A 248 mm three-jaw gripper has to be joined to a robot's smaller tool flange. The flange has a 50 mm recess, 7 mm deep, six M8 threads, 13 mm long, on an 80 mm circle, and an 8 mm pin on that circle that stands 8 mm proud. From the pin the threads start at 30°. The gripper's back has a 140 mm recess, 5 mm deep. Six M8 screws on a 216 mm circle, also starting at 30°, come through the gripper and stand 13 mm out of its back. Gripper and part may use 50 kg of payload, centred 150 mm in front of the flange, and every gram of this piece counts in that. The wrist twists it with 430 N m at the peak, in coolant mist. One goes on each of 1,500 robots a year.

The two bolt circles lie far apart, so a flat disc can carry both without screws getting in each other's way. In 6061-T6 it weighs about 1.8 kg; in steel it would take some 5 kg from the payload.

The disc is 14 mm thick, so each gripper screw finds 13 mm of thread, 1.6 times its diameter, which aluminium needs. In the middle a 96 mm recess leaves a 9 mm floor. The flange screws sit on it, and their heads end 2 mm below the floor of the gripper's recess. At about 17 kN each they hold 6 × 17,000 × 0.12 × 0.040 = 490 N m by friction, against 430.

A 49.96 mm spigot centres the disc on the flange and a 139.96 mm one, 4 mm high, centres the gripper. A reamed 8 mm hole takes the pin and fixes the angle.

The model, in CadQuery:

```python
"""Gripper adapter."""

import cadquery as cq

EDGE = 0.5  # chamfers of turned edges
PLAY = 0.04
CLEAR = {3: 3.4, 4: 4.5, 5: 5.5, 6: 6.6, 8: 9, 10: 11, 12: 13.5, 16: 17.5}

FLANGE_SPOTS = (80 / 2, 30, 360, 6)  # radius, start, angle, count
FLANGE_BORE = 50
FLANGE_DOWEL = ((40, 0),)
GRIPPER_D = 248
ADAPTER_T = 14
GRIPPER_SPOTS = (216 / 2, 30, 360, 6)
GRIPPER_PILOT = 140

flange_r = (FLANGE_BORE - PLAY) / 2
gripper_r = GRIPPER_D / 2
pilot_r = (GRIPPER_PILOT - PLAY) / 2
bore_r, recess_r = 24 / 2, 96 / 2
bottom, floor, top = -5, 9, ADAPTER_T + 4

ADAPTER = [
    # outside, upward
    (flange_r - EDGE, bottom),
    (flange_r, bottom + EDGE),
    (flange_r, 0),
    (gripper_r - EDGE, 0),
    (gripper_r, EDGE),
    (gripper_r, ADAPTER_T - EDGE),
    (gripper_r - EDGE, ADAPTER_T),
    (pilot_r, ADAPTER_T),
    (pilot_r, top - EDGE),
    (pilot_r - EDGE, top),
    # inside, downward
    (recess_r + EDGE, top),
    (recess_r, top - EDGE),
    (recess_r, floor),
    (bore_r + EDGE, floor),
    (bore_r, floor - EDGE),
    (bore_r, bottom + EDGE),
    (bore_r + EDGE, bottom),
]

result = (
    cq.Workplane("XZ")
    .polyline(ADAPTER)
    .close()
    .revolve(360, (0, 0), (0, 1))
    # flange screws
    .copyWorkplane(cq.Workplane("XY", origin=(0, 0, top)))
    .polarArray(*FLANGE_SPOTS)
    .hole(CLEAR[8])
    # gripper screws
    .copyWorkplane(cq.Workplane("XY", origin=(0, 0, top)))
    .polarArray(*GRIPPER_SPOTS)
    .hole(8)
    # dowel hole
    .copyWorkplane(cq.Workplane("XY", origin=(0, 0, top)))
    .pushPoints(FLANGE_DOWEL)
    .hole(8)
)
```
